A sliding extension inside a rail tube is locked by a screwed pin from behind. This part gives the pin its thread. Datum: the tube's back face, on the pin's axis.

- Tube: weldable steel, 100 mm high, 4 mm wall, with a 13 mm hole on the axis.
- Pin: thread M16 x 2 over its first 16 mm from the datum, then a 4 mm neck and a head of 22 mm, whose underside must draw tight 20 mm off the tube.
- The pin's 12 mm point goes on through the hole into the extension. It has to pass through this part when the pin is taken right out.
- Load: 2 kN along the rail, about 5 mm inside the datum.
- Users' hands work close to it, outdoors and in grit.
- 400 a year.

With only 4 mm of wall, the tube can't hold an M16 thread that is used every day. A round boss can, and it comes straight off a bar lathe: turned, tapped through and parted, with the parted face welded to the tube. S355 suits the weld. The thread is chased afterwards.

Its height is 20 mm, so the pin's head seats on top just as its thread is fully in. All 16 mm of the pin's thread then engage, eight turns.

With the pin's thread starting right at the datum, that leaves no clearance below: the thread's end reaches the tube's face at the same moment, and the 13 mm hole doesn't let it in. On a boss turned 0.1 mm short, the pin would jam on the tube with its head still loose. A boss of 21 mm would clear the tube, but hold the head 1 mm too far off it. So the boss stays at 20 mm, and the pin's designer is asked to turn the first 1 mm of the thread down to the point's 12 mm. The head then still draws tight at 20 mm, with the thread's end 1 mm clear of the tube, and 15 mm of thread engage, seven and a half turns. Until the pin has this change, a short boss can still leave its head loose.

The outside is 30 mm. That leaves 7 mm of wall round the thread and a 4 mm rim beyond the pin's head. The weld round the foot is 94 mm long, ample for 2 kN. The top edge has a 1 mm chamfer, as hands come near it.

The part in CadQuery (millimetres):

```python
"""Lock boss."""

import cadquery as cq

LOCK_BOSS_D = 30
LOCK_BOSS_H = 20
LOCK_THREAD = 16

result = (
    cq.Workplane("XY")
    .circle(LOCK_BOSS_D / 2)
    .extrude(LOCK_BOSS_H)
    .faces(">Z")
    .edges()
    .chamfer(1)
    .faces(">Z")
    .workplane(origin=(0, 0, LOCK_BOSS_H))
    .hole(LOCK_THREAD)
)
```
